Pushed into the end of a reel's spool, this gear drives the line guide through an idler and also closes the spool's bearing seat. Measured outward from the spool's end face, the idler's 48 teeth of module 0.5 (profile shift −0.25) lie from 8.4 to 10.4 mm, on an axis 15.5 mm away; the spool has a 10 mm bore with a ball bearing's face 4 mm deep, whose inner ring is 5.6 mm across, and two 1.6 mm holes, 1.3 mm deep, at a 6.8 mm radius. A still 3 mm axle passes through, a bronze collar with a 4.2 mm stem 3 mm long and a 5.8 mm face must be held with that face starting at 11.1 mm, the guide needs 14 teeth here and loads them with only a few newtons, and 40,000 greased gears are wanted a year.

With a few newtons on the teeth, a moulded acetal gear is strong enough, runs quietly and costs little.

The 14 teeth get a profile shift of +0.25, which balances the idler's and keeps the 15.5 mm centre distance. They are 3.5 mm wide, from 7.6 to 11.1 mm, so they overlap the idler's 2 mm on both sides.

A 10.08 mm hub, 4 mm long, presses into the spool and holds the bearing's outer ring. It is hollow to 7.6 mm there, which keeps it off the inner ring. The press fit alone needn't carry the drive: a 16.4 mm flange has two pegs, 1.48 mm thick, that enter the spool's holes.

The bore narrows in steps toward the teeth, which keeps the walls fairly even and lets the core pin draw out at the hub. It ends in a 4.12 mm seat that grips the collar's stem, with 0.9 mm of wall under the tooth roots.

CAD program (CadQuery, mm):

```python
"""Spool gear."""

from math import acos, cos, degrees, pi, radians, sin, tan
import cadquery as cq

CUP_END = 26.5
DISH_X = 14.6
BEARING_OD = 10
BEARINGS_X = (5.6, -10.6)
PEG_D, PEG_R, PEG_L, HUB_L = 1.6, 6.8, 1.2, DISH_X + BEARINGS_X[1]  # spool gear
COLLAR_SEAT = (4.2, 3)
COLLAR_FACE = (5.8, 0.8)
LEVEL_M = 0.5
SPOOL_Z = 14
LEVEL_SHIFT = 0.25
LEVEL_PLAY = 0.08
IDLER_X = 23


def polar(r, angle):
    return r * cos(radians(angle)), r * sin(radians(angle))


def revolved(points):
    """Revolves (radius, z) points about Z."""
    return cq.Workplane("XZ").polyline(points).close().revolve(360, (0, 0, 0), (0, 1, 0))


def toothed(plane, module, teeth, shift, play):
    """Involute outline, 20 degrees, with a tooth on +X."""
    base, root, tip = module * teeth / 2 * cos(radians(20)), module * (teeth / 2 - 1.25 + shift), module * (teeth / 2 + 1 + shift)
    involute = lambda a: tan(a) - a
    half = lambda r: degrees((pi / 2 + 2 * shift * tan(radians(20)) - play / module) / teeth + involute(radians(20)) - involute(acos(min(1, base / r))))
    at = lambda r, side, k: polar(r, k * 360 / teeth + side * half(r))
    start, middle = max(base, root), (max(base, root) + tip) / 2

    wheel = plane.moveTo(*at(root, -1, 0))
    for k in range(teeth):
        if k > 0:
            wheel = wheel.lineTo(*at(root, -1, k))
        if base > root:
            wheel = wheel.lineTo(*at(base, -1, k))
        wheel = (
            wheel.threePointArc(at(middle, -1, k), at(tip, -1, k))
            .lineTo(*at(tip, 1, k))
            .threePointArc(at(middle, 1, k), at(start, 1, k))
        )
        if base > root:
            wheel = wheel.lineTo(*at(root, 1, k))
    return wheel.close()


face, tip = CUP_END - COLLAR_FACE[1] - DISH_X, IDLER_X - DISH_X - 0.8

# pushed into the spool, and driven by its pegs
gear = revolved([(0, -HUB_L), (BEARING_OD / 2 + 0.04, -HUB_L), (BEARING_OD / 2 + 0.04, 0), (PEG_R + 1.4, 0), (PEG_R + 1.4, 1.2), (4.5, 1.2), (4.3, tip), (0, tip)])
gear = gear.edges(cq.selectors.BoxSelector((-4.7, -4.7, 1.1), (4.7, 4.7, 1.3), boundingbox=True)).fillet(0.5)

teeth = toothed(cq.Workplane("XY", origin=(0, 0, tip)), LEVEL_M, SPOOL_Z, LEVEL_SHIFT, LEVEL_PLAY).extrude(face - tip)
pegs = cq.Workplane("XY").pushPoints([(PEG_R, 0), (-PEG_R, 0)]).circle(PEG_D / 2 - 0.06).extrude(-PEG_L)

seat = COLLAR_SEAT[0] / 2 - 0.04
bore = revolved([(0, -HUB_L), (3.8, -HUB_L), (3.7, -1), (2.8, 0), (2.6, tip - 1.5), (seat, tip), (seat, face), (0, face)])

result = gear.union(teeth).union(pegs).cut(bore)
```
